- Front of a servo drive, 300 high; mains voltage lies behind it. 5,000 a year.
- Datum: x from the drive's left edge, y from the bottom, z outward from the front face.
- Heat sink: x = 0 to 26, front edge at z = -12. It closes the left side from there back, and its parts stand inside, so the front's left wall must end before it.
- Side shell: x = 26 to 126, front edge at z = -27.2. It has 12.4 wide slots at z = -38.9 to -44, in the right wall (y = 70, 232) and in top and bottom (x = 84).
- Earth lug at z = -12.8: M4 earth screws at (39, 10), (53, 10), reachable; M3 threads at (37, 24), (51, 24).
- Display board, live at the minus of the rectified mains, at z = -11, fixed at (37, 288), (115, 288), (115, 224), (37, 248). Digits 68 x 22 at (76, 269); four 13 mm keys from (47, 231.5) at 15.3 pitch; lamps at (106, 252), (106, 244), (98, 286).
- Signal sockets: flanges at z = -21.7, x = 107.5, y = 72, 138, 187.
- Terminals need a removable lid, x up to 74, y = 50 to 198.

The front has to reach parts at four depths and keep fingers from the mains. One moulding in flame-retardant PC-ABS, with 2.4 mm walls, does both, but only with lid, window pane and key pad in place: a finger passes the terminal opening, the 68 x 22 window and the 13.6 key holes, and what lies behind them is live.

On the right a bay 19 deep brings the wall to within 0.3 of the socket flanges, so their plugs stand out less from the drive. At the bottom left a recess goes back to the earth lug and leaves the earth screws in the open. A collar frames the terminal opening and gives the lid something to catch on.

Four hooks reach into the shell's slots, with 0.8 of catch each. Two long bosses take M3 screws into the lug, so the front can't be pulled off without a tool.

The display board screws to four bosses that end at its level. A shallow pocket, 1 mm deep, takes a window pane over digits and lamps. Walls and bosses are drafted along the depth; the barbs of the hooks need slides in the mould.

The model, in build123d:

```python
"""Front cover."""

import math
from functools import cache
from build123d import *

CUT = Mode.SUBTRACT
UP = (Align.CENTER, Align.CENTER, Align.MIN)
CLEAR = {3: 3.4, 4: 4.5, 5: 5.5, 6: 6.6}
DRAFT, CORE_DRAFT = 1.5, 3  # defaults in degrees, unused here: each call below gives its own angle


def lean(depth, angle=DRAFT):
    return depth * math.tan(math.radians(angle))


AMP_H = 300
AMP_W = 126
SINK_FRONT, FIN_H, BASE_T = 12, 22, 4
DECK = FIN_H + BASE_T
SPREADER_TOP = DECK + 2
PAD_TOP = SPREADER_TOP + 1
WALL, COVER_DEPTH, SEAM = 2.4, 27, 0.2
BAY_LEFT, BAY_SPAN, BAY_DEPTH = 92, (40, 214), 19
DOOR_RIGHT = 74
DOOR_SPAN = (50, 198)
DOOR_T = 2
DOOR_PLAY = 0.3
EARTH_RIGHT = 64
EARTH_TOP = 19
FRONT_SCREWS = [(37, 24), (51, 24)]
OVERLAY_T = 0.5
KEY_W, KEY_PITCH, KEY_ROW = 13, 15.3, 231.5
KEYS = [(47 + KEY_PITCH * k, KEY_ROW) for k in range(4)]
WINDOW, WINDOW_AT, LAMPS = (68, 22), (76, 269), [(106, 252), (106, 244)]
PANE_BOTTOM, PANE_MARGIN, PANE_T = 240.5, 2, 1.5  # the pane stands 0.5 proud, flush with the film (OVERLAY_T) that is glued on round the keys
CHARGE_LAMP = (98, 286)  # behind the smoked pane
FRONT_GROOVES = [3.5 + 3.4 * k for k in range(5)]
SIDE_HOOKS, END_HOOK, HOOK_W, HOOK_T, HOOK_L, HOOK_PLAY, BARB = (70, 232), 84, 12, 1.6, 12, 0.1, 0.8
DOOR_HOOK = 56
DOOR_HOOK_W = 10
BOARD_T, SPACER_H = 1.6, 60
POWER_Z, DISPLAY_DEPTH = PAD_TOP + 9, 11
CONTROL_Z = POWER_Z + BOARD_T + SPACER_H
DISPLAY_SCREWS = [(37, 288), (115, 288), (115, 224), (37, 248)]
PORTS = {"CN3": (9, 187, 30.8, 16.9, 25), "CN1": (25, 138, 53, 39, 47.1), "CN2": (15, 72, 39.2, 25.3, 33.3)}
PORT_H = 12.5
PORT_Z = CONTROL_Z + BOARD_T + PORT_H / 2


def block(x0, x1, y0, y1, z0, z1, mode=Mode.ADD):
    with Locations((min(x0, x1), min(y0, y1), min(z0, z1))):
        Box(abs(x1 - x0), abs(y1 - y0), abs(z1 - z0), align=Align.MIN, mode=mode)


def cones(face, points, d, height, angle=CORE_DRAFT, mode=Mode.ADD):
    """Drafted bosses or core pins, d across at the tip, that rise from a plane."""
    with Locations(face), Locations(*points):
        Cone(d / 2 + lean(height, angle), d / 2, height, align=UP, mode=mode)


def drafted(x0, x1, y0, y1, z0, z1, angle, mode=Mode.ADD, radius=0):
    """A prism with the given outline at z0 that narrows toward z1."""
    with BuildSketch(level(z0)) as outline:
        with Locations(((x0 + x1) / 2, (y0 + y1) / 2)):
            RectangleRounded(x1 - x0, y1 - y0, radius) if radius else Rectangle(x1 - x0, y1 - y0)
    extrude(outline.sketch, abs(z1 - z0), dir=(0, 0, math.copysign(1, z1 - z0)), taper=angle, mode=mode)


def level(z):
    return Plane.XY.offset(z)


def underside(z):
    """A plane at z that looks down; its points are (x, -y)."""
    return Plane((0, 0, z), (1, 0, 0), (0, 0, -1))


def flipped(points):
    return [(x, -y) for x, y in points]


LUG_FACE = SINK_FRONT + 0.8
SHELL_ROOF = AMP_W - WALL
SHELL_WALL = 2  # the side shell's top and bottom at x = 26; draft thickens them toward its right wall
PILOT_HOLE = 2.3
COVER_LEFT, COVER_TAPER = DECK + SEAM, 0.6


@cache
def cover_body(wall):
    """The front cover's outer body, or with a wall the room inside it."""
    with BuildPart() as body:
        drafted(COVER_LEFT + wall, AMP_W - wall, wall, AMP_H - wall, -COVER_DEPTH, -wall, COVER_TAPER)
        drafted(BAY_LEFT - wall, AMP_W + 9, BAY_SPAN[0] - wall, BAY_SPAN[1] + wall, 0, -BAY_DEPTH - wall, 1, CUT)
        drafted(0, EARTH_RIGHT + wall, -9, EARTH_TOP + wall, 0, -LUG_FACE, 1, CUT)
    return body.part


def hook_profile():
    """A cover hook, along the depth and outward from the inside of the shell's wall."""
    catch = -COVER_DEPTH - HOOK_L
    return [(-COVER_DEPTH, 0), (catch, 0), (catch, BARB + HOOK_PLAY), (catch - 1, BARB + HOOK_PLAY), (catch - 4, -0.5), (catch - 4, -HOOK_T + 0.2), (-COVER_DEPTH, -HOOK_T)]


HOOK_ROOTS = [(Plane((SHELL_ROOF - HOOK_PLAY, y, 0), (0, 0, 1), (0, 1, 0)), BAY_DEPTH + 1 if BAY_SPAN[0] < y < BAY_SPAN[1] else 1) for y in SIDE_HOOKS]
END_HOOK_IN = SHELL_WALL + lean(END_HOOK + HOOK_W / 2 - DECK, 0.55) + HOOK_PLAY
HOOK_ROOTS += [(Plane((END_HOOK, y, 0), (0, 0, 1), (side, 0, 0)), 1) for y, side in ((END_HOOK_IN, 1), (AMP_H - END_HOOK_IN, -1))]
DOOR_LEDGE = 1.8


@cache
def front_features():
    """What stands inside the front cover: collar, bosses and the roots of the hooks."""
    y0, y1 = DOOR_SPAN
    with BuildPart() as inside:
        drafted(COVER_LEFT + 1, DOOR_RIGHT + 2.2, y0 - 2.4, y1 + 2.4, -1, -SINK_FRONT + SEAM, 1)
        cones(underside(-1), flipped(DISPLAY_SCREWS), 5.8, DISPLAY_DEPTH - 1, 1)
        cones(underside(-1), flipped(FRONT_SCREWS), 6.8, LUG_FACE - 1, 1)
        for plane, root in HOOK_ROOTS:
            with BuildSketch(plane):
                Polygon((-root, 1), (-COVER_DEPTH, 1), (-COVER_DEPTH, -HOOK_T), (-root, -HOOK_T - lean(COVER_DEPTH - root, 0.6)), align=None)
            extrude(amount=HOOK_W / 2, both=True)
    return inside.part


@cache
def door_opening():
    y0, y1 = DOOR_SPAN
    with BuildPart() as opening:
        block(0, DOOR_RIGHT, y0, y1, -DOOR_T, 0)
        drafted(0, DOOR_RIGHT - DOOR_LEDGE, y0, y1, -DOOR_T, -SINK_FRONT + SEAM, 0.6)
        for y in (y0, y1):  # ledges for the terminal cover's ends; they reach up to its hooks, and keep it from sliding out sideways
            drafted(COVER_LEFT + 6, DOOR_HOOK - DOOR_HOOK_W / 2 - DOOR_PLAY, y - DOOR_LEDGE, y + DOOR_LEDGE, -SINK_FRONT + SEAM, -DOOR_T, 0.6, CUT)
    return opening.part


def pane_outline(play=0.0):
    x0, x1, y0, y1 = COVER_LEFT + PANE_MARGIN, AMP_W - PANE_MARGIN, PANE_BOTTOM, AMP_H - PANE_MARGIN
    with BuildSketch() as outline:
        with Locations(((x0 + x1) / 2, (y0 + y1) / 2)):
            RectangleRounded(x1 - x0 + 2 * play, y1 - y0 + 2 * play, 1.5 + play)
    return outline.sketch


with BuildPart() as cover:
    add(cover_body(0))
    add(cover_body(WALL), mode=CUT)
    block(0, COVER_LEFT + WALL + 1, WALL + 0.2, AMP_H - WALL - 0.2, -COVER_DEPTH, -SINK_FRONT + SEAM, CUT)
    add(front_features())
    add(door_opening(), mode=CUT)
    for plane, _ in HOOK_ROOTS:
        with BuildSketch(plane):
            Polygon(*hook_profile(), align=None)
        extrude(amount=HOOK_W / 2, both=True)
    with BuildSketch():
        with Locations(WINDOW_AT):
            RectangleRounded(*WINDOW, 1.5)
        with Locations(*KEYS):
            RectangleRounded(KEY_W + 0.6, KEY_W + 0.6, 1.3)
        with Locations(*LAMPS, CHARGE_LAMP):
            Circle(1.6)
    extrude(amount=-WALL, mode=CUT)
    extrude(pane_outline(SEAM), OVERLAY_T - PANE_T, mode=CUT)
    with BuildSketch(level(-BAY_DEPTH)):
        for _, y, length, _, _ in PORTS.values():
            with Locations((PORT_Z, y)):
                RectangleRounded(PORT_H - 1, length + 1, 2)
    extrude(amount=-WALL, mode=CUT)
    for y in FRONT_GROOVES:
        block(EARTH_RIGHT + 1.5, AMP_W, y - 0.7, y + 0.7, -0.5, 0, CUT)
    cones(level(-DISPLAY_DEPTH), DISPLAY_SCREWS, PILOT_HOLE - 0.1, DISPLAY_DEPTH - WALL, 0.6, CUT)
    cones(level(-LUG_FACE), FRONT_SCREWS, CLEAR[3], LUG_FACE, 0.6, CUT)

result = cover.part
```
